Two motors drive two worms in a robot's wrist. This plate holds the motors and closes the worms' bearings. Datum: the wrist's joint face, depth 0 away from the wrist; Y across, Z up.

- Wrist: three M5 at (±52, 20) and (0, 72); two 4 mm dowels at (±30, 17).
- Worms at (±48.5, 43): thrust shims 22 × 32, standing 0.03 proud of the face, to be clamped; up to 7.1 kN. Spur gear 27.2 across, depth 2 to 12; then a 12 mm washer and a nut 11.6 across corners, whose stud ends at 21.3.
- Motors, 58 diameter, at (±29.6, 50.6): spigot 24 × 4, pinion 16.8 across, 10 to 20 from the motor's face, level with the gear. Four M4 threads on a 46 circle, at 68, 128, 188 and 248 degrees on the +Y side, mirrored on the other.
- Room: |Y| 65, Z 8 to 82; clear of 9 mm round (±56, 83) and 8 mm round (0, 89).
- 40 a year.

Gear centres depend on this plate, so all bores and holes are milled in one set-up from 6061-T6, and it is then turned over and faced.

Pinion and gear stand level when the motor's face is 22 mm back, so that is the thickness. It also covers the worm's tail, with 0.7 mm to spare.

Each gear runs in a 28 mm pocket, 13.5 deep, with a 13 mm hole behind it for washer and nut. The pocket is smaller than the 32 mm shim, which leaves a land 2 mm wide that clamps the bearing. The motor's bore and the plate's edge cut away a quarter of it, so at 7.1 kN it sees 7,100 / 144 = 49 MPa. Pocket and motor bore run into each other, and there the teeth meet.

The motor screws go in from the wrist's side, sunk 18.5 mm, because the motors cover the other face. 3.5 mm stays under each head.

The outline is 127 by 67, with its upper corners cut off to clear the bosses.

CAD program (build123d, mm):

```python
"""Motor plate. x is the brief's Y and y its Z. The motors' face is z = 0 and the wrist's joint face is z = 22, so depth is 22 - z."""

import math
from typing import NamedTuple
from build123d import *

LEAD_IN = 0.5
PITCH = {2.5: 0.45, 3: 0.5, 4: 0.7, 5: 0.8, 6: 1, 8: 1.25, 10: 1.5, 12: 1.75}
CLEAR = {2.5: 2.9, 3: 3.4, 4: 4.5, 5: 5.5, 6: 6.6, 8: 9, 10: 11}
COUNTERBORE = {3: 6.5, 4: 8, 5: 10, 6: 11}


class Motor(NamedTuple):
    """A frameless servo motor in its housing. The mounting face is z = 0 and the shaft points to +z."""
    d: float  # housing
    stator: tuple  # outside, bore, length
    front: float  # front wall
    shield: float  # rear bearing shield
    bearing: str
    shaft: tuple  # under the pinion, the rotor, the encoder
    seal: tuple  # bore, outside, width
    spigot: float
    mount: tuple  # by its two ears: thread, pitch circle, their thickness, length of the screws
    lead: float  # to the stator
    screw: float  # through brake and shield
    brake: float  # length
    encoder: tuple  # diameter, length
    pinion: tuple  # module, teeth, width, distance from the mounting face


SMALL = Motor(58, (46, 26, 64), 16, 12, "6901", (8, 16, 6), (10, 19, 5), 24, (4, 82, 6.5, 12), 3, 3, 22, (36, 14), (1, 20, 10, 10))
WRIST = SMALL._replace(pinion=(0.8, 19, 10, 10))  # both motors on this plate, which meet it alike
WRIST_MOUNT = (4, 46, (90, 150, 210, 270))  # the wrist's two motors have tapped faces instead: thread, pitch circle, angles
WHEEL_FLOOR = 42
WHEEL_WIDTH = 13
WORM_MODULE = 2
WORM_D = 16
WORM_WHEEL_TEETH = 35
WORM_WHEEL_R = WORM_MODULE * WORM_WHEEL_TEETH / 2
WORM_Y = WHEEL_FLOOR + WHEEL_WIDTH / 2
WORM_Z = WORM_WHEEL_R + WORM_D / 2
WORM_SPUR_TEETH = 32
WRIST_MOTOR_ANGLE = 22  # from the worm, inward and up
MOTOR_PLATE_THICK = 22
MOTOR_PLATE_OUTLINE = [(side * y, z, 11) for side in (1, -1) for y, z in ((63.5, 11), (63.5, 58), (44, 78))[::side]]
MOTOR_PLATE_SCREWS, MOTOR_PLATE_DOWELS = [(-52, 20), (52, 20), (0, 72)], [(-30, 17), (30, 17)]


class Cut(NamedTuple):
    """Like cuts from one face of a piece, whose z points out of the metal.
    drill, tap, ream, dot (to the drill's point) and sink (flat floor) are holes; seat is a milled round pocket that starts from a hole of the size core; spigot leaves the size core standing;
    face is a planed rectangle between two corners; slot is a keyseat between two centres."""
    kind: str
    face: Plane
    at: list
    d: float
    deep: float
    over: float = 0  # metal that stands above the face
    core: float = 0
    through: bool = False  # of a seat: it has a lead-in
    pitch: float = 0  # of a fine thread


def polar(r, angle):
    return r * math.cos(math.radians(angle)), r * math.sin(math.radians(angle))


def circle_of(d, angles):
    """Places on a pitch circle: at these angles, or so many at even steps from half a step."""
    return [polar(d / 2, a) for a in (angles if not isinstance(angles, int) else [(k + 0.5) * 360 / angles for k in range(angles)])]


def rod(d, z0, z1, at=(0, 0), on=Plane.XY):
    return Solid.make_cylinder(d / 2, z1 - z0, Plane(on.from_local_coords((*at, z0)), x_dir=on.x_dir, z_dir=on.z_dir))


def block(x0, x1, y0, y1, z0, z1, on=Plane.XY):
    return Solid.make_box(x1 - x0, y1 - y0, z1 - z0, Plane(on.from_local_coords((x0, y0, z0)), x_dir=on.x_dir, z_dir=on.z_dir))


def spun(points, on=Plane.XY):
    return Solid.revolve(Face(Wire.make_polygon([on.from_local_coords((r, 0, z)) for r, z in points])), 360, Axis(on.origin, on.z_dir))


def rounded(points, on=Plane.XY, inset=0):
    """A closed outline through corners (x, y, radius), drawn in by inset."""
    spots = [Vector(p[0], p[1]) for p in points]
    turn = math.copysign(1, sum(a.cross(b).Z for a, b in zip(spots, spots[1:] + spots[:1])))
    bends = []
    for a, b, c, point in zip(spots[-1:] + spots, spots, spots[1:] + spots[:1], points):
        u, v = (a - b).normalized(), (c - b).normalized()
        half, mid, side = math.radians(u.get_angle(v)) / 2, (u + v).normalized(), math.copysign(1, v.cross(u).Z * turn)
        b, r = b + mid * side * inset / math.sin(half), max(point[2] - side * inset, 1.5) if point[2] else 0
        bends.append([on.from_local_coords(p) for p in (b + u * r / math.tan(half), b + mid * (r / math.sin(half) - r), b + v * r / math.tan(half))])
    edges = []
    for bend, following in zip(bends, bends[1:] + bends[:1]):
        if (bend[0] - bend[2]).length > 1e-6:
            edges.append(Edge.make_three_point_arc(*bend))
        edges.append(Edge.make_line(bend[2], following[0]))
    return Wire(edges)


def prism(wire, way):
    return Solid.extrude(Face(wire), Vector(way))


def pilot_depth(cut):
    """How deep the drill goes before the tap or the reamer."""
    return cut.deep + (3 * PITCH[cut.d] if cut.kind == "tap" else 1)


def pilot_size(cut):
    return round((cut.d - ((cut.pitch or PITCH[cut.d]) if cut.kind == "tap" else 0.2)) * 20) / 20


def slot(cut):
    (x0, y), (x1, _), r = *cut.at, cut.d / 2
    a, b, c, d, e, f = (cut.face.from_local_coords((*p, 0)) for p in ((x0, y - r), (x1, y - r), (x1 + r, y), (x1, y + r), (x0, y + r), (x0 - r, y)))
    return Wire([Edge.make_line(a, b), Edge.make_three_point_arc(b, c, d), Edge.make_line(d, e), Edge.make_three_point_arc(e, f, a)])


def machine(cuts):
    """Takes these cuts from the piece that is being built."""
    for cut in cuts:
        if cut.kind == "face":
            (x0, y0), (x1, y1) = cut.at
            tools = [block(x0, x1, y0, y1, -cut.deep, cut.over + 1, cut.face)]
        elif cut.kind == "slot":
            tools = [prism(slot(cut).moved(Pos(cut.face.z_dir * cut.over)), cut.face.z_dir * (-cut.deep - cut.over))]
        elif cut.kind == "spigot":
            tools = [rod(cut.d, -cut.deep, cut.over, p, cut.face).cut(rod(cut.core, -cut.deep, cut.over, p, cut.face)) for p in cut.at]
        elif cut.kind == "dot":
            tools = [spun([(0, -cut.deep), (cut.d / 2, 0.3 * cut.d - cut.deep), (cut.d / 2, cut.over), (0, cut.over)], cut.face)]
        else:
            tools = [rod(cut.d, -cut.deep, cut.over, p, cut.face) for p in cut.at]
        add(tools, mode=Mode.SUBTRACT, clean=False)
        if cut.kind in ("tap", "ream") and not cut.through:
            add([rod(pilot_size(cut), -pilot_depth(cut), -cut.deep, p, cut.face) for p in cut.at], mode=Mode.SUBTRACT, clean=False)
        if cut.kind == "seat" and cut.through:
            lip = [(0, -LEAD_IN), (cut.d / 2, -LEAD_IN), (cut.d / 2 + LEAD_IN, 0), (0, 0)]
            add([spun(lip, Plane(cut.face.from_local_coords((*p, 0)), x_dir=cut.face.x_dir, z_dir=cut.face.z_dir)) for p in cut.at], mode=Mode.SUBTRACT, clean=False)


def wrist_motor_place(side):
    """y and z of the motor that drives the worm on that side."""
    inward, up = polar(WRIST.pinion[0] * (WRIST.pinion[1] + WORM_SPUR_TEETH) / 2, WRIST_MOTOR_ANGLE)
    return side * (WORM_Y - inward), WORM_Z + up


WORM_BORES = [(side * WORM_Y, WORM_Z) for side in (-1, 1)]


def wrist_motor_turn(side):
    """The direction, on the joint face, from the motor to its worm."""
    return -WRIST_MOTOR_ANGLE if side > 0 else 180 + WRIST_MOTOR_ANGLE


def wrist_motor_screws(side):
    y, z = wrist_motor_place(side)
    return [(y + a, z + b) for a, b in circle_of(WRIST_MOUNT[1], [angle + wrist_motor_turn(side) for angle in WRIST_MOUNT[2]])]


GEAR_POCKET, GEAR_POCKET_DEEP = WRIST.pinion[0] * (WORM_SPUR_TEETH + 2) + 0.8, 13.5
PLATE_FRONT = Plane.XY.offset(MOTOR_PLATE_THICK)
MOTOR_PLATE_CUTS = [Cut("seat", PLATE_FRONT, [wrist_motor_place(s) for s in (1, -1)], WRIST.spigot, MOTOR_PLATE_THICK + 0.5), Cut("seat", PLATE_FRONT, WORM_BORES, GEAR_POCKET, GEAR_POCKET_DEEP),
                    Cut("drill", PLATE_FRONT, WORM_BORES, 13, MOTOR_PLATE_THICK, through=True),
                    Cut("sink", PLATE_FRONT, wrist_motor_screws(1) + wrist_motor_screws(-1), COUNTERBORE[4], MOTOR_PLATE_THICK - 3.5),
                    Cut("drill", PLATE_FRONT, wrist_motor_screws(1) + wrist_motor_screws(-1), CLEAR[4], MOTOR_PLATE_THICK, through=True),
                    Cut("drill", PLATE_FRONT, MOTOR_PLATE_SCREWS, CLEAR[5], MOTOR_PLATE_THICK, through=True), Cut("ream", PLATE_FRONT, MOTOR_PLATE_DOWELS, 4, 7)]

with BuildPart() as plate:
    extrude(Face(rounded(MOTOR_PLATE_OUTLINE)), MOTOR_PLATE_THICK, dir=(0, 0, 1))
    machine(MOTOR_PLATE_CUTS)

result = plate.part
```
